In a 208 V load center, three live straps cross over a copper neutral tie with only 3 mm between them. One part must insulate the crossing and hold the tie down. Datum: the tie's middle, on the floor of the plastic pan; millimetres.

- Tie: 24 wide along y, 3 thick, flat on the floor. It climbs at x −60 and 63. Nothing else holds it there.
- Straps: 10 mm rods along y, axes at z 11, at x 0 and from ±43 running in to ±35. Below y −20.5 they are flattened to 19.6 wide.
- Neutral terminals stand beyond x −65.5 and 74.5.
- The pan has 3.3 mm holes at (±57, ±18), open from behind, for tapping screws 2.9 x 13. Its floor is 2.5 thick there. Its own walls between the phases, at x ±21.5, end at y −24.8.
- The main breaker begins at y 36.5.
- Dry indoor air of 40 °C.
- 20,000 pieces a year.

Only 3 mm separates tie and straps, so a solid sheet has to fill the crossing. The plate is 2.5 mm thick, rests on the tie and leaves 0.5 mm under the rods.

Two ribs below it straddle the tie with 0.6 mm to spare on each side, and two more run along the plate's long edges. Screwed down, the plate clamps the tie over its full width. For this the ribs and the bosses' lower ends are 2.7 mm high, 0.3 mm less than the tie is thick, so that the plate bears on the tie first. If they were 3 mm high, they would seat on the pan, and a tie 0.1 mm thinner would lie loose by as much. The outer ribs catch the plate's edges only when these are pressed down.

Four upright walls stand on it. The inner pair continues the pan's walls between the phases, and the outer pair shields the straps from the neutral terminals. They rise 5 mm above the rods, so a slipped tool is less likely to bridge two of them.

The screws come from behind into blind bosses, closed by 2.5 mm at the top, and none of their metal shows among the live straps. Small ears carry the bosses, which merge with the outer walls and do not stand out toward the flattened strap ends.

Flame-retardant PBT with 30% glass is injection moulded, with 0.6° of draft on the walls.

The model, in CadQuery:

```python
"""Terminal barrier. Holds the neutral tie down, covers it, and parts the main straps. Its screws' bosses stand on ears, against the outer walls.

z = 0 is the pan's floor, as in the brief, but y starts 200.5 lower: the tie's middle lies at y = TIE_Y.
FIN_TOP and PAN_FLOOR are heights above the pan's foot, which is 9 below its floor.
"""

from math import radians, tan
import cadquery as cq

DRAFT = 0.6
SIDES = (-1, 1)
DRAFTED_PILOT_D = 2.2
WALL = 2.5
RIB = 2
ROOT_R = 0.6
CORNER_R = 1
INSULATOR_T = 2.5
BUS_T = 2.5
GROOVE_H = 1.5
B_SEAT = INSULATOR_T + GROOVE_H
PAN_UNDER = B_SEAT + BUS_T
PAN_FLOOR = PAN_UNDER + WALL
FIN_X = 21.5
FIN_END = 216
FIN_TOP = 30
BARRIER_X, BARRIER_HALF, BARRIER_RIM, BARRIER_YS = 57, 57.3, 1, (176, 235)
BARRIER_SCREWS = [(s * BARRIER_X, y) for s in SIDES for y in (182.5, 218.5)]
BARRIER_BOSS_D, BARRIER_BOSS_H, BARRIER_RIB_L = 6, 14, 104
TIE_Y = 200.5
TIE_W = 24
TIE_T = 3
CLAMP_GAP = 0.3  # ribs and lower bosses end this far above the pan's floor, so that the plate bears on the tie first


def around(middle, width):
    return (middle - width / 2, middle + width / 2)


def bosses(places, d, zs, draft=DRAFT):
    """Drafted round bosses, d across on their roots, the first of zs."""
    height = abs(zs[1] - zs[0])
    way = 1 if zs[1] > zs[0] else -1
    boss = cq.Solid.makeCone(
        d / 2, d / 2 - height * tan(radians(draft)), height, cq.Vector(0, 0, zs[0]), cq.Vector(0, 0, way)
    )
    return cq.Workplane("XY").pushPoints(places).eachpoint(lambda loc: boss.moved(loc), True)


def round_roots(body, z, radius=ROOT_R):
    """Blends the ribs, walls and bosses that stand on a floor at z, or hang from it, into it."""
    floors = body.faces().filter(lambda f: f.geomType() == "PLANE" and abs(f.Center().z - z) < 0.01)
    edges = [edge for face in floors.vals() for wire in face.innerWires() for edge in wire.Edges()]
    return body.newObject(edges).fillet(radius)


def is_upright(edge):
    return abs(edge.tangentAt(0.5).z) > 0.99


top, fin = TIE_T + WALL, FIN_TOP - PAN_FLOOR
ys = (BARRIER_YS[0] + BARRIER_RIM, BARRIER_YS[1] - BARRIER_RIM)

plate = (
    cq.Sketch()
    .push([(0, sum(BARRIER_YS) / 2)])
    .rect(2 * BARRIER_HALF, BARRIER_YS[1] - BARRIER_YS[0])
    .reset()
    .push(BARRIER_SCREWS)
    .circle(BARRIER_BOSS_D / 2 + BARRIER_RIM)
    .reset()
    .clean()
    .vertices(cq.selectors.BoxSelector((-BARRIER_HALF - 0.01, ys[0], -1), (BARRIER_HALF + 0.01, ys[1], 1)))
    .fillet(CORNER_R)
)

fins = (
    cq.Workplane("XY", origin=(0, (ys[0] + FIN_END) / 2, top))
    .rarray(2 * FIN_X, 1, 2, 1)
    .rect(WALL, FIN_END - ys[0])
    .extrude(fin - top, taper=DRAFT)
)
walls = (
    cq.Workplane("XY", origin=(0, sum(ys) / 2, top))
    .rarray(2 * (BARRIER_HALF - BARRIER_RIM - WALL / 2), 1, 2, 1)
    .rect(WALL, ys[1] - ys[0])
    .extrude(fin - top, taper=DRAFT)
    .union(bosses(BARRIER_SCREWS, BARRIER_BOSS_D, (top, BARRIER_BOSS_H)))
)
walls = walls.edges().filter(lambda e: e.geomType() != "LINE" and is_upright(e)).fillet(CORNER_R)

rib_ys = (ys[0] + RIB / 2, *around(TIE_Y, TIE_W + RIB + 2 * ROOT_R), ys[1] - RIB / 2)
ribs = (
    cq.Workplane("XY")
    .pushPoints([(0, y) for y in rib_ys])
    .rect(BARRIER_RIB_L, RIB)
    .extrude(TIE_T - CLAMP_GAP, taper=DRAFT)
    .mirror("XY")
    .translate((0, 0, TIE_T))
)

barrier = (
    cq.Workplane("XY", origin=(0, 0, TIE_T))
    .placeSketch(plate)
    .extrude(WALL, taper=DRAFT)
    .union(fins)
    .union(walls)
    .union(ribs)
    .union(bosses(BARRIER_SCREWS, BARRIER_BOSS_D, (TIE_T, CLAMP_GAP)))
)
barrier = round_roots(barrier, top)
barrier = round_roots(barrier, TIE_T)

# Drafted pilot holes, rounded at their floors
for place in BARRIER_SCREWS:
    pilot = bosses([place], DRAFTED_PILOT_D, (BARRIER_BOSS_H - WALL, 0), -DRAFT)
    barrier = barrier.cut(pilot.faces(">Z").edges().fillet(ROOT_R))

result = barrier
```
